A gearbox's hollow output carries a toothed bronze ring and turns the customer's 14 mm shaft through a 5 mm key (16.3 mm across bore and keyway). Its ends lie flush with the output faces, 31.5 mm each side of the middle. The ring has a 31 mm bore, is 12 mm wide and sits in the middle. Bearings of 25 x 47 x 8 start 14.15 mm from the middle on each side, and 25 mm seal lips run outside them. The whole must slide in through a 47 mm bore. It sees 20 N m at peak, 1,080 N sideways at one end face, and 100 rpm both ways, in oil at about 85 C. The yearly need is 20,000.

Everything here is round about one axis, so I turn it from ductile iron, broach the keyway and grind the journals. The bronze ring gets a 31.06 mm seat, a press of 0.06 mm, and stops against a 34 mm collar that sets it in the middle. A taper at the other end of the seat leads the ring on. The press can't be trusted with the torque alone: in hot oil the bronze grows about 0.013 mm more than the iron, and the tolerances take more of the 0.06 mm. So a straight knurl carries it, from the middle to 4.5 mm toward the collar, with a pitch of 1 mm and its crests at 31.15 mm. I turn that band to about 30.75 mm, and rolling raises the crests. The ring passes the plain half of the seat first, which centres it, and a bevel 0.5 mm long leads it on to the crests. They stand 0.075 mm proud of its bore all round. Even if the ring's stretch, the heat and the tolerances leave only 0.03 mm of bite, 98 teeth over 4 mm give 11.8 mm2, and the 1,290 N from 20 N m press on them with 110 MPa, where the bronze yields at about 180 MPa.

Shoulders of 29 mm locate both bearings. The 25.01 mm journals run on to the ends, so the seals use the same ground surface.

The thinnest wall is 2.9 mm, from the keyway's corner to the journal. Even if the bore were as wide as that corner all round, the side load at the end face would bend the hub with only 15 MPa at the bearing, and 20 N m would add 10 MPa of shear. The bore fits the shaft over 21 mm at each end and is relieved to 15 mm between, which leaves less to finish to H8.

CAD program (FreeCAD, mm):

```python
"""Wheel hub."""

import FreeCAD as App
import Part
from FreeCAD import Vector

SPIGOT_Y = 31.5
LEAD_IN = 0.5
BORE_D, BORE_LAND, BORE_RELIEF_D, BORE_CHAMFER = 14, 21, 15, 1  # output: 14 H8 with a DIN 6885 keyway, 16.3 across
KEYWAY_W = 5
KEYWAY_TO = 9.3
OUT_SEAL_Y = 24.2
OUT_BEARING = (25, 47, 8)  # 16005
SHIM = 0.3  # picked from 0.1 to 0.5 at assembly, so that no ring has end play
SHAFT_FIT = 0.01
HUB_D = OUT_BEARING[0] + SHAFT_FIT
OUT_CLIP = (49.5, 1.75, 1.85)  # groove diameter, clip, groove width: DIN 472 47
OUT_CLIP_Y = OUT_SEAL_Y - OUT_CLIP[1]
OUT_BEARING_Y = OUT_CLIP_Y - SHIM - OUT_BEARING[2]
RIM_W = 12
RIM_BORE = 31
RIM_PRESS = 0.06
RIM_KNURL = (0, 4.5)  # a straight knurl on the seat, near the collar, carries the torque when the oil is hot
KNURL_D, KNURL_DEEP, KNURL_TEETH = 31.15, 0.45, 98  # over the crests; the pitch is 1
HUB_SHOULDER_D, HUB_COLLAR_D, HUB_COLLAR_W = 29, 34, 2.5


def outline(points):
    """A polygon face with its corners at the points."""
    corners = [Vector(*p) for p in points]
    return Part.Face(Part.makePolygon(corners + corners[:1]))


HUB_L = 2 * SPIGOT_Y
HUB_END = [(HUB_D / 2 - LEAD_IN, SPIGOT_Y), (HUB_D / 2, SPIGOT_Y - 1), (HUB_D / 2, OUT_BEARING_Y), (HUB_SHOULDER_D / 2, OUT_BEARING_Y)]
HUB_COLLAR = [(HUB_SHOULDER_D / 2, RIM_W / 2 + HUB_COLLAR_W), (HUB_COLLAR_D / 2, RIM_W / 2 + HUB_COLLAR_W), (HUB_COLLAR_D / 2, RIM_W / 2)]
SEAT_R = (RIM_BORE + RIM_PRESS) / 2
HUB_SEAT = [(SEAT_R, RIM_W / 2), (SEAT_R, RIM_KNURL[1]), (KNURL_D / 2, RIM_KNURL[1]), (KNURL_D / 2, RIM_KNURL[0] + LEAD_IN), (SEAT_R, RIM_KNURL[0]),
            (SEAT_R, -RIM_W / 2), (HUB_SHOULDER_D / 2, -RIM_W / 2 - 2)]

land = SPIGOT_Y - BORE_LAND
bore = [(BORE_D / 2 + BORE_CHAMFER, SPIGOT_Y), (BORE_D / 2, SPIGOT_Y - BORE_CHAMFER), (BORE_D / 2, land), (BORE_RELIEF_D / 2, land)]
root, rise = KNURL_D / 2 - KNURL_DEEP, KNURL_DEEP + 0.02
# 90 degrees wide, and just clear of the crests
knurl_gap = outline([(root, 0, RIM_KNURL[0]), (root + rise, -rise, RIM_KNURL[0]), (root + rise, rise, RIM_KNURL[0])])
knurl_gap = knurl_gap.extrude(Vector(0, 0, RIM_KNURL[1] - RIM_KNURL[0]))

profile = [*HUB_END, *HUB_COLLAR, *HUB_SEAT, *((r, -z) for r, z in HUB_END[::-1] + bore), *bore[::-1]]  # (radius, z)
hub = outline([(r, 0, z) for r, z in profile]).revolve(Vector(0, 0, 0), Vector(0, 0, 1), 360)
keyway = Part.makeBox(KEYWAY_TO, KEYWAY_W, HUB_L, Vector(0, -KEYWAY_W / 2, -SPIGOT_Y))
hub = hub.cut(keyway)
hub = hub.cut([knurl_gap.rotated(Vector(0, 0, 0), Vector(0, 0, 1), i * 360 / KNURL_TEETH) for i in range(KNURL_TEETH)])

result = hub
Part.show(result)
```
